This wheel drives one rubber track of a 500 kg demolition robot.

- Track: 72 mm pitch, 31 links, with a window 42 mm long and 26 wide in the middle of each link. The band is 12 mm thick, with 18 mm lugs outside it.
- Ten links go round the wheel. The band's inner face then lies at a radius of 108 mm and its steel cords at 114.6.
- Two rows of guide horns leave 30 mm between them.
- The wheel is to be joined to a steel hub 64 mm in diameter, which is bored afterwards.
- Torque: 205 N m continuous, 400 peak, both ways.
- Speed: 50 rpm.
- Runs in grit, mud and water, unlubricated.
- 100 a year.

Ten links of 72 mm fix the wheel: a 216 mm disc under the band, with ten teeth. I cut disc and teeth in one piece from 20 mm S355 plate. A hobbed wheel would gain nothing in a rubber window with this much play.

Twenty millimetres leaves 5 a side between the horns and 3 a side in the window. Each tooth is about 33 mm wide at the rim, in a 42 mm window, and tapers to 18 at a radius of 122 with rounded corners, so it enters and leaves freely. The tip passes the band by only 2 mm and stays well inside the 18 mm lugs.

At 400 N m one tooth may carry 400 / 0.1146 = 3.5 kN. Even at its tip that bends the root with about 13 MPa.

The bore is 64.4 mm, loose enough to slip over the hub for welding. Five 44 mm holes take out 1.2 kg.

The part in CadQuery (millimetres):

```python
"""Sprocket."""

import cadquery as cq

SPROCKET_TEETH = 10
WHEEL_R = 108
DISC_T = 20
HUB_D = 64
TOOTH_R = 122

sprocket = (
    cq.Workplane("XY")
    .circle(WHEEL_R)
    .circle((HUB_D + 0.4) / 2)
    .polarArray(70, 36, 360, 5)
    .circle(44 / 2)
    .extrude(DISC_T)
)

tooth = (
    cq.Workplane("XY")
    .polyline([(WHEEL_R - 6, -20), (TOOTH_R, -9), (TOOTH_R, 9), (WHEEL_R - 6, 20)])
    .close()
    .extrude(DISC_T)
    .edges("|Z and >X")
    .fillet(5)
)
for i in range(SPROCKET_TEETH):
    sprocket = sprocket.union(
        tooth.rotate((0, 0, 0), (0, 0, 1), 90 + 360 * i / SPROCKET_TEETH)
    )

result = sprocket
```
